Each chain pulley at the top of a forklift's mast stage hangs between two cheeks under a 20 mm steel head plate. We are after the cheek, 400 a year. The pulley's pin is 29.98 mm thick, and its axis lies 72 mm under the plate. The pulley with its neighbouring hose sheaves needs 82.6 mm between the cheeks' inner faces. At the relief valve's pressure the chain pulls the pulley down with 26 kN, shared by both cheeks. The pin must sit square to the chain, or the chain runs off to one side.

Each cheek hangs in tension with 13 kN. I cut it from 12 mm S355 plate, 64 mm wide, and weld its upper edge to the head plate.

The weakest section is beside the pin: (64 - 30) x 12 = 408 mm², which gives 32 MPa. The pin presses on its bore with 13,000 / (30 x 12) = 36 MPa. Below the pin the plate runs on to 32 mm from the axis, leaving 17 mm of steel, and its corners are rounded to 28 mm.

Welding pulls the cheeks out of line, so the hole is first cut undersize. Once both cheeks of a pair are welded on, they are bored to 30 mm in one pass, which puts both holes on one axis. The boring bar is first set square to the webs of the stage's two I-section rails, not by the undersize holes; that makes the pin square to the chain.

The model, in CadQuery:

```python
"""Pulley hanger. Each pair is bored in line after welding."""

import cadquery as cq

KEEPER_R = 72
SHEAVE_BEARING = (30, 55, 34)

HANGER_T = 12
bore = SHEAVE_BEARING[0]
outline = [(-32, KEEPER_R), (-32, -32), (32, -32), (32, KEEPER_R)]

result = (
    cq.Workplane("XY")
    .polyline(outline)
    .close()
    .extrude(HANGER_T / 2, both=True)
    .edges("|Z and <Y")
    .fillet(28)
    .cut(cq.Workplane("XY").circle(bore / 2).extrude(HANGER_T, both=True))
)
```
